A 540 motor drives each rear wheel of a small rover through bevel gears. This part holds motor and axle square to each other. Sizes in mm; x is measured outward from the rover's middle.
- Motor: axis at x = 68, face 33 ahead of the axle. Boss 13 across, two M3 holes 25 apart, one above the other. It gets hot.
- Axle: 4 in diameter, crossways. It stands still, and the wheel turns on it. The wheel's bearing starts at x = 73, with a shim 8 × 0.5 before it that sets the mesh.
- Pinion hub: 16 across, on the motor's axis.
- Housing: open between x = 50.5 and 82.5, inner height 43; two sills, 28 to 33 ahead of the axle, narrow it there to 38.6. Two M3 screws come through its outer wall 29 ahead of the axle, 15 above and below it.
- Tooth force: 28 N at stall.
- Twenty a year, half for each side of the rover.

Mesh depends on the distance and the angle between motor and axle, so one piece carries both. The 13.1 mm seat of the motor's boss and the 4.1 mm axle bore are reamed in one jig.

The motor screws to a plate 5 mm thick and 38 mm high. From its inboard edge an arm 8 mm thick runs back to the axle, passing the pinion's hub with 1.5 mm to spare. A 10 mm boss then follows the axle out to the bearing, and its recess holds the shim.

Ears on the plate take M3 inserts for the housing's screws. The part is symmetrical above and below the axle, so turned over it fits the other side.

The motor's heat rules out PETG, so it is ABS, printed solid on its inboard face. The boss seat is pointed on one side, which lets it print lying down without support.

The part in CadQuery (millimetres):

```python
"""Motor mount. Holds the motor square to the rear axle, which passes through its boss. The origin lies on that axle's line, in the rover's middle."""

import math

import cadquery as cq

FIT = 0.1  # play in a reamed hole
TRACK_X = 96
WHEEL_W = 12
WHEEL_IN = TRACK_X - WHEEL_W / 2
BEARING_FLOAT = 0.2
BEARING = dict(bore=4, inner=6.9, shoulder=11.2, d=13)  # ball bearing 624
SPACER_L = 1.5
M3_HOLE = 3.4
INSERT_M3 = 4
INSERT_L = 6
BODY_X = 50.5
FRAME_X, FRAME_WALL = WHEEL_IN - SPACER_L, 6
FRAME_ROOM = FRAME_X - FRAME_WALL
MOTOR_X, MOTOR_BACK = 68, 33  # from the rover's middle; from the rear axle
MOTOR_BOSS = 13
MOTOR_HOLES = 25
GEAR_FACE = 5
SHIM_D = 8
SHIM_T = 0.5
GEAR_BEARING_X = MOTOR_X + GEAR_FACE
MOUNT_T, MOUNT_H, MOUNT_EAR, MOUNT_ARM, MOUNT_EYE, MOUNT_BOSS, MOUNT_SCREW_Z = 5, 38, 8, 8, 16, 10, 15


def both(size):
    return -size, size


def across(x):
    """A workplane whose coordinates are y and z; it extrudes toward +x."""
    return cq.Workplane("YZ", origin=(x, 0, 0))


def facing(y):
    """A workplane whose coordinates are x and z; it extrudes away from the nose."""
    return cq.Workplane("XZ", origin=(0, y, 0))


face, back, ear_x = -MOTOR_BACK, MOUNT_T - MOTOR_BACK, FRAME_ROOM - MOUNT_EAR
seat_r = (MOTOR_BOSS + FIT) / 2
seat_c = seat_r / math.sqrt(2)

plate = (
    cq.Workplane("XY")
    .box(FRAME_ROOM - BODY_X, MOUNT_T, MOUNT_H, centered=(False, False, True))
    .translate((BODY_X, face, 0))
)
arm = (
    across(BODY_X)
    .moveTo(0, -MOUNT_EYE / 2)
    .lineTo(back, -MOUNT_H / 2)
    .lineTo(back, MOUNT_H / 2)
    .lineTo(0, MOUNT_EYE / 2)
    .threePointArc((MOUNT_EYE / 2, 0), (0, -MOUNT_EYE / 2))
    .close()
    .extrude(MOUNT_ARM)
)
boss = across(BODY_X).circle(MOUNT_BOSS / 2).extrude(GEAR_BEARING_X - BEARING_FLOAT - BODY_X)
mount = plate.union(arm).union(boss)

shim_seat = across(GEAR_BEARING_X - SHIM_T).circle(SHIM_D / 2 + FIT).extrude(SHIM_T)  # holds the shim
axle_hole = across(BODY_X).circle((BEARING["bore"] + FIT) / 2).extrude(GEAR_BEARING_X - BODY_X)
motor_seat = (  # pointed, so that it prints lying
    facing(face)
    .moveTo(MOTOR_X + seat_c, -seat_c)
    .lineTo(MOTOR_X + seat_r * math.sqrt(2), 0)
    .lineTo(MOTOR_X + seat_c, seat_c)
    .threePointArc((MOTOR_X - seat_r, 0), (MOTOR_X + seat_c, -seat_c))
    .close()
    .extrude(-MOUNT_T)
)
motor_holes = (
    facing(face)
    .pushPoints([(MOTOR_X, z) for z in both(MOTOR_HOLES / 2)])
    .circle(M3_HOLE / 2)
    .extrude(-MOUNT_T)
)
mount = mount.cut(shim_seat).cut(axle_hole).cut(motor_seat).cut(motor_holes)

for z in both(MOUNT_SCREW_Z):  # ears round the inserts
    ear = (
        cq.Workplane("XY", origin=(0, 0, z))
        .polyline([
            (ear_x - MOUNT_EAR + MOUNT_T, back),
            (FRAME_ROOM, back),
            (FRAME_ROOM, face + MOUNT_EAR),
            (ear_x, face + MOUNT_EAR),
        ])
        .close()
        .extrude(MOUNT_EAR / 2, both=True)
    )
    insert_hole = (
        across(FRAME_ROOM)
        .center(face + MOUNT_EAR / 2, z)
        .circle(INSERT_M3 / 2)
        .extrude(-(INSERT_L + 1))
    )
    mount = mount.union(ear).cut(insert_hole)

result = mount
```
